The rear cover of a serving robot comes off for service, and each of its two lower corners needs a fixed point on the chassis floor. Taking the midpoint between two M4 threads in that floor, 16 mm apart across the robot, as the datum, the cover's M4 screw arrives horizontally from the rear, 27 mm above the floor, and the cover's seat is 14 mm behind the datum. A kick or a tug may put 100 N on the screw, a caster mounting stands 26 mm ahead of the datum, the round opening in the floor for its caster comes within 6 mm of the line through the threads and the swinging wheel within 10.7 mm, mop water gets in here, the cover is opened again and again, and the yearly need is 2,000.

A folded angle does this: a foot on the floor and an upright whose rear face is the cover's seat. One bend, no weld.

100 N at 27 mm makes 2.7 N m. The weakest section is the 30 mm wide foot across its two 4.8 mm holes, 31 mm³ at 3 mm thickness, so the steel sees 88 MPa. S355 has plenty left. The thickness is really for the thread: 3 mm gives M4 just over four turns, which should stand repeated opening, where 2 mm would give under three.

The foot reaches only 8 mm ahead of its screws, well short of the caster mounting. Its front edge overhangs the caster's opening by up to 2 mm and clears the wheel by 2.7 mm, or 2.3 mm with the bracket pushed fully forward, so the foot must not grow longer. Its holes leave 0.8 mm of play, so the bracket can be lined up with the cover before it is tightened. It is laser cut, bent, tapped, tumbled and zinc plated against the water.

The model, in build123d:

```python
"""Hatch bracket. The brief's datum lies at (0, 238, 35); y points to the rear and z up."""

import math
from build123d import *

SIDES = (-1, 1)
WALL = 3
SKIRT_Z = 28
PLATE_Z, PLATE_T = SKIRT_Z + WALL, 4
PLATE_TOP = PLATE_Z + PLATE_T
HATCH_Y = 252
HATCH_Z = (62, 174)
HATCH_T = 3
HATCH_FOOT_W = 30
HATCH_FOOT = (8, 238)


def outline(points, inset=0.0):
    """A closed wire through (u, v) or (u, v, corner radius), moved inward by inset."""
    spots = [Vector(p[0], p[1]) for p in points]
    hand = math.copysign(1, sum(a.cross(b).Z for a, b in zip(spots, spots[1:] + spots[:1])))
    corners = []
    for k, point in enumerate(points):
        come, go = (spots[k] - spots[k - 1]).normalized(), (spots[(k + 1) % len(spots)] - spots[k]).normalized()
        turn = math.atan2(come.cross(go).Z, come.dot(go))
        left = Vector(-come.Y - go.Y, come.X + go.X).normalized()
        tip = spots[k] + left * (hand * inset / math.cos(turn / 2))
        radius = point[2] - inset * hand * math.copysign(1, turn) if len(point) > 2 and point[2] else 0
        reach, bulge = radius * abs(math.tan(turn / 2)), math.copysign(radius * (1 / math.cos(turn / 2) - 1), turn)
        corners.append((tip - come * reach, tip + left * bulge, tip + go * reach) if radius > 0 else (tip,))
    edges = []
    for corner, following in zip(corners, corners[1:] + corners[:1]):
        if len(corner) == 3:
            edges.append(Edge.make_three_point_arc(*corner))
        if (following[0] - corner[-1]).length > 1e-6:
            edges.append(Edge.make_line(corner[-1], following[0]))
    return Wire(edges)


def peg(plane, d, length, draft=0.0):
    """A round that starts on a plane with diameter d and grows by its draft."""
    if not draft:
        return Solid.make_cylinder(d / 2, length, plane)
    return Solid.make_cone(d / 2, d / 2 + length * math.tan(math.radians(draft)), length, plane)


def facing(at, way):
    return Plane(at, z_dir=way)


def folded(line, t):
    """The section of a sheet of thickness t along a middle line, bent to an inside radius of t."""
    spots, left, right = [Vector(*p) for p in line], [], []
    for k, spot in enumerate(spots):
        come = (spot - spots[k - 1] if k else spots[1] - spot).normalized()
        go = (spots[k + 1] - spot).normalized() if k + 1 < len(spots) else come
        turn = math.atan2(come.cross(go).Z, come.dot(go))
        out = Vector(-come.Y - go.Y, come.X + go.X).normalized() * (t / 2 / math.cos(turn / 2))
        inside, outside = (t, 2 * t) if abs(turn) > 1e-6 else (0, 0)
        left.append(((spot + out).X, (spot + out).Y, inside if turn > 0 else outside))
        right.append(((spot - out).X, (spot - out).Y, outside if turn > 0 else inside))
    return Face(outline(left + right[::-1]))


def drill_through(planes, d, reach=15):
    add([peg(plane.offset(-reach), d, 2 * reach) for plane in planes], mode=Mode.SUBTRACT)


def level(spots, z, way=1):
    return [facing((*spot, z), (0, 0, way)) for spot in spots]


t = HATCH_T
with BuildPart() as bracket:
    with BuildSketch(Plane.YZ):
        add(folded([(HATCH_FOOT[1] - 8, PLATE_TOP + t / 2), (HATCH_Y - t / 2, PLATE_TOP + t / 2), (HATCH_Y - t / 2, HATCH_Z[0] + 8)], t))
    extrude(amount=HATCH_FOOT_W / 2, both=True)
    drill_through([facing((0, HATCH_Y, HATCH_Z[0]), (0, 1, 0))], 4, 4)
    drill_through(level([(way * HATCH_FOOT[0], HATCH_FOOT[1]) for way in SIDES], PLATE_TOP), 4.8, 4)

result = bracket.part
```
